In the swing joint of a press tending robot, this part keeps the cable harness, a bundle about 65 mm across, apart from the oil of a hollow reducer. It hangs from the turning frame, whose flat seat (the datum) has a 120 mm bore about 30 mm long, an O-ring groove round that bore, three M6 threads 14 mm deep on a 144 mm circle and a 164 mm recess for a rim; below, it passes through the reducer's 130 mm bore and a fixed lip seal for a 120 mm shaft, which lies 257 to 269 mm under the seat. It turns with the frame, 180° either way at up to 110°/s, a rubber plug made to suit will hold the harness in its top, and 150 are needed a year.

The tube has to locate in the frame, seal at both ends and leave the cables a smooth way through. I turn it from hollow aluminium bar and leave it bare. The lip runs at only 1.92 rad/s × 0.06 m = 0.12 m/s, but how it wears the aluminium is to be tested.

The outside is 119.88 mm all the way down to the lead-in at its foot, so one diameter serves both the frame's bore and the seal. The tube reaches 288 mm below the seat, 19 mm past the seal. It enters the lip from the oil side, against the lip's edge, and a 2 mm chamfer at its foot would be too steep for that: at 45° it can fold or cut the lip, and it brings the end down to only 116 mm. So the foot has a 20° lead-in 8 mm long, which brings the end down to 114 mm and stays 11 mm clear of the seal. Its edges are rounded to 1 mm and polished. A bore of 108 mm leaves a 6 mm wall and ample room for the bundle to twist.

The flange is 162 mm across and 8 mm thick. It presses the O-ring into its groove with three M6 screws on a 144 mm circle. The bore's upper edge has a 4 mm chamfer, so that no cable rubs on a corner.

CAD program (FreeCAD, mm):

```python
"""Cable tube."""

import math
import FreeCAD as App
import Part
from FreeCAD import Vector

CLEARANCE = {4: 4.5, 5: 5.5, 6: 6.6, 8: 9, 10: 11, 12: 13.5, 16: 17.5}
PILOT_PLAY = 0.06
Z = Vector(0, 0, 1)


def polar(r, angle):
    return r * math.cos(math.radians(angle)), r * math.sin(math.radians(angle))


def chamfered(profile):
    """Corners (r, z) of a half section whose corners (r, z, chamfer) are broken."""
    out = []
    for k, (r, z, *c) in enumerate(profile):
        for other in (profile[k - 1], profile[(k + 1) % len(profile)]) if c else ((r, z),):
            step = c[0] / math.dist(other[:2], (r, z)) if c else 0
            out.append((r + (other[0] - r) * step, z + (other[1] - z) * step))
    return out


def half_section(profile):
    points = [Vector(r, 0, z) for r, z in chamfered(profile)]
    return Part.Face(Part.makePolygon(points + points[:1]))


def ring(r, count, start=0):
    return [polar(r, start + 360 * k / count) for k in range(count)]


def clear(points, m, level, depth):
    """Clearance holes down from level, through all."""
    return [Part.makeCylinder(CLEARANCE[m] / 2, depth + 2, Vector(x, y, level - depth - 1)) for x, y in points]


TUBE_SEAL = (120, 150, 12)
TUBE_D = TUBE_SEAL[0]
TUBE_CIRCLE = 72
TUBE_RIM = 162
TUBE_R, TUBE_INSIDE = TUBE_D / 2 - PILOT_PLAY, 108
LEAD_IN, LEAD_ANGLE, LEAD_EDGE = 8, 20, 1  # the foot enters the seal against its lip: length, degrees, and the radius of the polished edges
CABLE_TUBE = [(TUBE_INSIDE / 2, -288, 2), (TUBE_R - LEAD_IN * math.tan(math.radians(LEAD_ANGLE)), -288), (TUBE_R, LEAD_IN - 288), (TUBE_R, 0), (TUBE_RIM / 2, 0), (TUBE_RIM / 2, 8, 1), (TUBE_INSIDE / 2, 8, 4)]  # it keeps the harness and the reducer's oil apart
CABLE_TUBE_HOLES = clear(ring(TUBE_CIRCLE, 3, 0), 6, 8, 8)

part = half_section(CABLE_TUBE).revolve(Vector(0, 0, 0), Z, 360)
cones = [f for f in part.Faces if isinstance(f.Surface, Part.Cone)]
lead_in = sorted(cones, key=lambda f: f.CenterOfMass.z)[1]  # the lowest cone is the bore's chamfer
part = part.makeFillet(LEAD_EDGE, [e for e in lead_in.Edges if isinstance(e.Curve, Part.Circle)])
part = part.cut(CABLE_TUBE_HOLES)

result = part
Part.show(result)
```
